The elbow of a robot's hollow aluminium forearm runs on two large taper bearings. Behind each outer ring we need something that keeps grease in the bearing and the forearm's dust out.

Measure from the step at the bottom of the bearing seat. The seat is 139.9 mm across, and the cored hole below the step is 126 mm. The outer ring's back must rest 8 mm above the step, and its thrust, up to about 15 kN, has to reach the step. The roller cage sticks out behind the ring and needs 6 mm free within 125 mm diameter. A fixed 36 mm tube runs through the middle; the forearm swings slowly round it. There are two in each robot, so 600 a year.

Two jobs meet here: a solid path for 15 kN, and a thin wall that clears the cage. One dished disc does both, so there is no separate ring to lose or tilt.

The rim is 8 mm high, from 125 to 139.7 mm across. It slides into the seat and stands on the step over about 2,640 mm², so the thrust presses it with 6 MPa. Aluminium carries that easily and expands with the forearm. The web is what remains under the cage's 6 mm: 2 mm thick. It carries no thrust, only grease.

The hole is 37 mm, which leaves 0.5 mm round the tube. That is a gap and not a seal, but it holds stiff grease and never rubs. The shape is round with one shallow recess, so it is turned from bar, with edges broken by 0.5 mm so that it enters the seat without shaving it.

The part in build123d (millimetres):

```python
"""Elbow shield."""

from collections import namedtuple
from build123d import *

Seat = namedtuple("Seat", "face d depth")  # a bored seat with a lead-in
Rim = namedtuple("Rim", "face d sweep", defaults=(360,))  # the broken edge round a faced boss; sweep: degrees, evenly about the face's X
Taper = namedtuple("Taper", "bore od width cup seal")
COARSE = {3: 0.5, 4: 0.7, 5: 0.8, 6: 1, 8: 1.25, 10: 1.5, 12: 1.75, 16: 2, 20: 2.5, 24: 3}
CENTRE = [(0, 0)]
LEAD_IN = 1
EDGE = 0.5
ELBOW_BEARING = Taper(90, 140, 32, 24, 13)
CAGE_ROOM = (125, 6)  # free behind each 140 mm outer ring
GROOVES = {2.5: (3.4, 1.9), 3.5: (4.8, 2.7)}  # width and depth for each cord: 23% squeeze
SPACER_D = 36
SHIELD_WEB = 2


def pitch_of(holes):
    return holes.pitch or COARSE[holes.d]


def pilot_of(holes):
    """Diameter and full depth of the drill that goes before a tap or reamer."""
    blind = not holes.kind.endswith("through")
    if holes.kind.startswith("tap"):
        return round(holes.d - pitch_of(holes), 1), holes.depth + 3 * pitch_of(holes) * blind
    if holes.kind.startswith("ream"):
        return holes.d - (0.5 if holes.d > 13 else 0.2), holes.depth + 2 * (holes.kind == "ream")
    return holes.d, holes.depth


def machine(*features):
    """Cuts seats, rims and patterns of holes into the piece that is being built."""
    cutters = []
    for cut in features:
        if isinstance(cut, Rim):
            corner = Face(Wire.make_polygon([(cut.d / 2 + EDGE * r, 0, EDGE * z) for r, z in ((-2, 1), (1, 1), (1, -2))]))
            cutters.append(Solid.revolve(corner, cut.sweep, Axis.Z).move(cut.face.location * Rot(0, 0, 50 if cut.sweep == 360 else -cut.sweep / 2)))
            continue
        if isinstance(cut, Seat):
            wall, spots = [(cut.d / 2 + LEAD_IN, 0), (cut.d / 2, -LEAD_IN), (cut.d / 2, -cut.depth)], CENTRE
        else:
            steps = list(dict.fromkeys([*([cut.head] if cut.head else []), (cut.d, cut.depth), pilot_of(cut)]))
            starts = [0, *(depth for _, depth in steps)]
            wall, spots = [(d / 2, -z) for (d, depth), start in zip(steps, starts) if depth > start for z in (start, depth)], cut.spots
        section = Face(Wire.make_polygon([(r, 0, z) for r, z in [(0, 0), *wall, (0, wall[-1][1])]]))
        cutters += [Solid.revolve(section, 360, Axis.Z).move(cut.face.location * Pos(x, y) * Rot(0, 0, 50)) for x, y in spots]
    if cutters:
        add(cutters, mode=Mode.SUBTRACT)


def chamfered(profile):
    """A lathe profile of (diameter, z) or (diameter, z, chamfer) as plain (radius, z) corners."""
    points, out = [Vector(p[0] / 2, p[1]) for p in profile], []
    for k, (here, corner) in enumerate(zip(points, profile)):
        near = (points[k - 1], points[(k + 1) % len(points)])
        out += [here + (other - here).normalized() * corner[2] for other in near] if len(corner) > 2 else [here]
    return [(p.X, p.Y) for p in out]


def outline(points, plane=Plane.XY):
    """A sketch through corners (u, v) or (u, v, radius)."""
    turn = sum(a[0] * b[1] - a[1] * b[0] for a, b in zip(points, [*points[1:], points[0]]))
    with BuildSketch() as sketch:
        Polygon(*[p[:2] for p in points[::1 if turn > 0 else -1]], align=None)
        for p in points:
            if len(p) > 2:
                fillet(sketch.vertices().sort_by_distance((p[0], p[1], 0))[0], p[2])
    return plane * sketch.sketch


def half_section(profile):
    return outline(chamfered(profile), Plane.XZ)


def groove(face, o_ring):
    """Cuts an O-ring's groove into a face of the piece that is being built."""
    wide, deep = GROOVES[o_ring[1]]
    with BuildSketch(face) as track:
        Circle(o_ring[0] / 2 + wide)
        Circle(o_ring[0] / 2, mode=Mode.SUBTRACT)
    extrude(track.sketch, -deep, mode=Mode.SUBTRACT)


def turned(profile, *holes, sealed=None):
    with BuildPart() as piece:
        revolve(half_section(profile), Axis.Z)
        machine(*holes)
        if sealed:
            groove(*sealed)
    return piece.part


SHIELD_HIGH = SHIELD_WEB + CAGE_ROOM[1]
ELBOW_SHIELD = [(SPACER_D + 1, 0, 0.5), (ELBOW_BEARING.od - 0.3, 0, 0.5), (ELBOW_BEARING.od - 0.3, SHIELD_HIGH, 0.5), (CAGE_ROOM[0], SHIELD_HIGH, 0.5),
                (CAGE_ROOM[0], SHIELD_WEB), (SPACER_D + 1, SHIELD_WEB)]

result = turned(ELBOW_SHIELD)
```
